This is one half of the wall where a robotic fish's springy tail meets its frame. x runs forward from the wall's rear face, y outward from the middle plane, z up from the centre line.

- Rails: 20 mm square, centred at z = ±74, starting at x = 13, with side slots for M4 nuts.
- Tail rods: 3 mm, in the middle plane, at z = ±73 at x = 0, spreading forward at 8.8°. They must come out for replacement.
- The other half mirrors this one; a 0.5 mm skin lies between.
- Tendon: at y = 59, z = 0, through a swivelling eye, 7.8 mm across and 11 mm long, centred at x = 6.5. Behind it the tendon slants inward by about 13°.
- Foam starts at x = 14. Beyond y = 10 its top slopes from z = 18 there up to z = 42 at x = 36. A bracket starts at x = 23, above z = 61.

The tendon pulls 28 N and turns by up to 25° at the eye. Under water; ten a year.

The turning tendon loads the eye with 2 × 28 × sin 12.5° = 12 N, far out at y = 59. So an arm tapers from the wall to y = 66. The piece is printed in PETG with its rear face on the bed, which puts the arm along the layers.

The wall is 13 mm deep and 176 mm high, hollowed from the front behind 3 mm of plastic. Flanges 4 mm thick lie along the rails' sides and take one M4 screw each; they end at x = 23, where the bracket begins. A hollow knee runs forward above the foam.

The rods lie in blind half-grooves, 11 mm deep. M3 bolts at z = ±64, close beside them, draw both halves shut, so no glue holds the rods. The inner face stands back 0.25 mm for the skin.

The eye drops into an 8.2 mm seat from the arm's tip. The tendon's window reaches 3 mm inward of it but only 1.5 mm outward, as the line slants inward.

The part in CadQuery (millimetres):

```python
"""Near bulkhead. One half: the front rods and the skin are clamped between it and the other, and its arm guides a tendon.

Drawn lying on its side: X forward from the rear face, Y up from the centre line, Z outward from the middle plane (the brief's x, z and y)."""

import math
import cadquery as cq

CLEAR = {2: 2.4, 2.5: 2.9, 3: 3.4, 4: 4.5}  # clearance holes, ISO 273 medium
LEAD_IN = 0.5
CLOTH = 0.5
WALL = 3  # every print is solid; the big ones have pockets that flood and drain, or hold foam
PROFILE = 20
FACE = PROFILE / 2
RAIL_Z = 74
RAIL_START = 13
RAIL_TOP, RAIL_INNER = RAIL_Z + FACE, RAIL_Z - FACE
BRACKET_LOW = 61
CRANK_OUT = 54
LINK_T = 8.5
LINK_FLANGE = 0.75
TENDON_Y = CRANK_OUT + LINK_FLANGE + LINK_T / 2
BULKHEAD_H, BULKHEAD_SIDE, BULKHEAD_TIP, FLANGE_END, FLANGE_SCREW_X = 176, 14, 66, 23, 18
EYE_X, EYE_D, EYE_L, EYE_PLAY = RAIL_START / 2, 8, 11, 0.2
WINDOW_IN, WINDOW_OUT = 3, 1.5  # beside the tendon, which slants inward behind its eye
BULKHEAD_BOLT_Z, BULKHEAD_SEAT = 64, 10
KNEE_LOW, KNEE_TOP, KNEE_TIP, KNEE_OUT = 20, BRACKET_LOW - 0.5, (44, 54), 28
BULKHEAD_POCKET_Z, BULKHEAD_POCKET_OUT = 56, 49  # open to the front
SUPPORT_XS = (-56, -102, -165, -257)
ROD_D = 3
FRONT_ROD = ((0, 73), (SUPPORT_XS[2], 47.5))  # two points on the upper rod's axis


def cos(degrees):
    return math.cos(math.radians(degrees))


def height(rod, x):
    """Height of the upper rod's axis at x."""
    (x0, z0), (x1, z1) = rod
    return z0 + (z1 - z0) * (x - x0) / (x1 - x0)


def both_ways(spots):
    return [(x, way * y) for x, y in spots for way in (1, -1)]


def level(z):
    return cq.Workplane("XY", origin=(0, 0, z))


def block(x0, x1, y0, y1, z0, z1):
    return cq.Workplane("XY").box(x1 - x0, y1 - y0, z1 - z0, centered=False).translate((x0, y0, z0))


def rounds(spots, d, z0, z1):
    return level(z0).pushPoints(spots).circle(d / 2).extrude(z1 - z0)


def bore(start, end, d, mouth):
    """A hole from start to end, with a lead-in."""
    start, end = cq.Vector(*start), cq.Vector(*end)
    way = end - start
    hole = cq.Solid.makeCylinder(d / 2, way.Length, start, way)
    lead_in = cq.Solid.makeCone(d / 2 + mouth, d / 2, mouth, start, way)
    return cq.Workplane(obj=hole).union(cq.Workplane(obj=lead_in))


FLANGE_SCREWS = both_ways([(FLANGE_SCREW_X, RAIL_Z)])
BULKHEAD_BOLTS = both_ways([(EYE_X, BULKHEAD_BOLT_Z)])
ROD_END = RAIL_START - 2

top, waist, tip = BULKHEAD_H / 2, 52, 9
kite = (
    cq.Workplane("YZ")
    .moveTo(waist, BULKHEAD_SIDE)
    .lineTo(top, BULKHEAD_SIDE)
    .lineTo(top, CLOTH / 2)
    .lineTo(-top, CLOTH / 2)
    .lineTo(-top, BULKHEAD_SIDE)
    .lineTo(-waist, BULKHEAD_SIDE)
    .sagittaArc((-tip, BULKHEAD_TIP), -6)
    .lineTo(tip, BULKHEAD_TIP)
    .sagittaArc((waist, BULKHEAD_SIDE), -6)
    .close()
    .extrude(RAIL_START)
    .edges("|X and >Z")
    .fillet(5)
)

# the knee above the floats
knee = (
    level(FACE + 0.2)
    .polyline([(RAIL_START, KNEE_LOW), KNEE_TIP, (KNEE_TIP[0], KNEE_TOP), (RAIL_START, KNEE_TOP)])
    .close()
    .extrude(KNEE_OUT - FACE - 0.2)
    .union(block(0, RAIL_START, KNEE_LOW, BULKHEAD_BOLT_Z - 5, FACE + 0.2, KNEE_OUT))
)

pocket_end = WALL + KNEE_TIP[0]
pocket = (
    kite.faces("<X")
    .wires()
    .toPending()
    .offset2D(-WALL)
    .extrude(KNEE_TIP[0], combine=False)
    .translate((WALL, 0, 0))
    .union(block(WALL, pocket_end, KNEE_LOW, BULKHEAD_POCKET_Z, FACE, KNEE_OUT))
    .intersect(block(WALL, pocket_end, -BULKHEAD_POCKET_Z, BULKHEAD_POCKET_Z, 0, BULKHEAD_POCKET_OUT))
    .cut(block(0, pocket_end + 1, -top, top, KNEE_OUT - WALL, KNEE_OUT))  # a rib, which runs on as the knee's face
)

half = (
    kite.union(block(RAIL_START, FLANGE_END, KNEE_TOP, top, FACE, BULKHEAD_SIDE))
    .union(block(RAIL_START, FLANGE_END, 1 - RAIL_TOP, -RAIL_INNER, FACE, BULKHEAD_SIDE))
    .union(knee)
    .cut(pocket)
)

# Blind grooves that the bolts draw shut on the rods; their mouths are eased.
for way in (1, -1):
    start, end = [(x, way * height(FRONT_ROD, x), 0) for x in (-0.3, ROD_END)]
    half = half.cut(bore(start, end, ROD_D, 0.8))

half = half.cut(rounds(FLANGE_SCREWS, CLEAR[4], FACE, BULKHEAD_SIDE))
half = half.cut(rounds(BULKHEAD_BOLTS, CLEAR[3], 0, BULKHEAD_SIDE))

nut_pocket = (
    level(BULKHEAD_SEAT)
    .polygon(6, 5.8 / cos(30))
    .extrude(BULKHEAD_SIDE + 1 - BULKHEAD_SEAT)
    .rotate((0, 0, 0), (0, 0, 1), 30)
)
for x, y in BULKHEAD_BOLTS:
    half = half.cut(nut_pocket.translate((x, y, 0)))

half = half.cut(bore((EYE_X, 0, BULKHEAD_TIP), (EYE_X, 0, TENDON_Y - EYE_L / 2 - 0.2), EYE_D + EYE_PLAY, LEAD_IN))
half = half.cut(block(0, RAIL_START, -3, 3, TENDON_Y - WINDOW_IN, TENDON_Y + WINDOW_OUT))  # window for the tendon's swing

result = half
```
